Each loading level of a robot has a plastic tub that must stand clear of the metal plate below it, because door linkages move in that gap.

Design the cross support under the tub. Height is from the plate's top, y from the machine's middle, rearward positive.

1. The tub's underside lies 20 mm up at y = −77 and rises rearward by 0.6 degrees. It is flat for 293 mm across; then its corners round upward.
2. The plate is 3 mm thick, with 4.5 mm holes at x = ±120, y = −67. Screws can come only from below.
3. Door frames leave 346 mm free across.
4. Goods and tub press down with about 130 N; other supports take a share.
5. Two levels a machine, 3,000 supports a year.

The support only fills a 20 mm gap and is squeezed between tub and plate, so a length of standard 20 × 20 mm square tube does it. I use 6063 with 2 mm walls, sawn to 330 mm. That spans the tub's whole flat underside and leaves 8 mm to the door frames at each end. A solid bar would add mass and nothing else.

The tube is centred at y = −67, so its front upper edge meets the tub at y = −77. Behind that edge the tub rises by about 0.2 mm over the tube's width, too little to matter.

Two 3.3 mm holes in the lower wall, at x = ±120, take 4.2 mm tapping screws through the plate. The screws end inside the hollow, well below the tub. Cutting and drilling two holes is all the work there is.

CAD program (CadQuery, mm):

```python
"""Liner rail, the support under the tub. The origin is the tube's middle, 10 mm above the plate's top at y = -67."""

import cadquery as cq

RAIL = (20, 2)
RAIL_L = 330
RAIL_SCREW = 120
RAIL_PILOT = 3.3
SIDES = (1, -1)


def pair(*spots):
    """Each spot and its twin across the centre line."""
    return [(s * x, y) for x, y in spots for s in SIDES]


def make_liner_rail():
    size, wall = RAIL
    rail = (
        cq.Workplane("YZ")
        .rect(size, size)
        .rect(size - 2 * wall, size - 2 * wall)
        .extrude(RAIL_L / 2, both=True)
    )
    holes = (
        cq.Workplane("XY", origin=(0, 0, -size / 2))
        .pushPoints(pair((RAIL_SCREW, 0)))
        .circle(RAIL_PILOT / 2)
        .extrude(wall, both=True)
    )
    return rail.cut(holes)


result = make_liner_rail()
```
